Serum for an automatic gel analyser is pipetted into a small removable plate on the bench, 12 samples of about 30 µl, with a multichannel pipette of 9 mm pitch. The plate then drops into a pocket of 28.6 x 76.6 mm, 4 mm deep, whose left front corner is cut off by 6 mm at 45°; the pocket beside it has the right one cut off, and must refuse the plate. A comb of six blades, each 4.6 x 0.3 mm and 9 mm apart along the pocket's length, dips into one row of six at a time and reaches down to 8.7 mm above the pocket's floor. Plates are cleaned with bleach and used again, and one goes with each of 150 machines a year.

Twelve wells in two rows of six suit both the pipette and the comb: pitch and row distance are 9 mm. Each well is 6.5 mm across, which leaves a 4.6 mm blade 0.95 mm at each end and keeps 2.5 mm of wall between neighbours. At 2 mm deep it holds 66 µl to the brim, so 30 µl stands about 0.9 mm high and doesn't spill when the plate is carried.

The plate is 28 x 76 mm, with 0.3 mm of play a side in its pocket. Its left front corner is cut to match, so it fits one way round and not in the pocket beside it. At 14 mm high it stands 10 mm out of the pocket for the fingers, and the well floors, at 12 mm, are within the comb's reach.

Polypropylene withstands bleach. At 150 a year the plate is milled, in two set-ups, rather than moulded.

The model, in build123d:

```python
"""Sample plate."""

from build123d import *

LANES = [9 * (k - 2.5) for k in range(6)]  # multichannel pipette pitch
WARE_L, WARE_W, WARE_H, WARE_KEY = 76, 28, 14, 6
WELL_D = 6.5
WELL_H = 2
WELL_ROWS = (-4.5, 4.5)
CUT = Mode.SUBTRACT


def pad(outline, z0, z1, plane=Plane.XY, mode=Mode.ADD):
    """Sketches an outline of corners (x, y) or (x, y, radius), and extrudes it from z0 to z1 above the plane."""
    with BuildSketch(plane.offset(z0)) as sketch:
        Polygon(*[p[:2] for p in outline], align=None)
        for x, y, r in [p for p in outline if p[2:] and p[2]]:
            fillet(sketch.vertices().sort_by_distance((x, y, 0))[0], r)
    extrude(sketch.sketch, z1 - z0, dir=plane.z_dir, mode=mode)


def boss(d, z0, z1, places=(Location(),), mode=Mode.ADD):
    with Locations(*on_each(places, Pos(0, 0, (z0 + z1) / 2))):
        Cylinder(d / 2, z1 - z0, mode=mode)


def on_each(places, shift):
    return [p * shift for p in places]


def bore(d, places, depth=10):
    boss(d, -depth, 0, places, CUT)


def ware(key, grow=0, x=0):
    """The plate's outline, with its left (-1) or right (1) front corner cut off. The front is toward -y."""
    w, n, r = WARE_W / 2 + grow, WARE_L / 2 + grow, 3.2 + grow
    return [(x + key * u, v, r) for u, v in ((w, WARE_KEY - n), (w - WARE_KEY, -n), (-w, -n), (-w, n), (w, n))][::-key]


with BuildPart() as plate:
    pad(ware(-1), 0, WARE_H)
    bore(WELL_D, [Pos(x, y, WARE_H) for x in WELL_ROWS for y in LANES], WELL_H)

result = plate.part
```
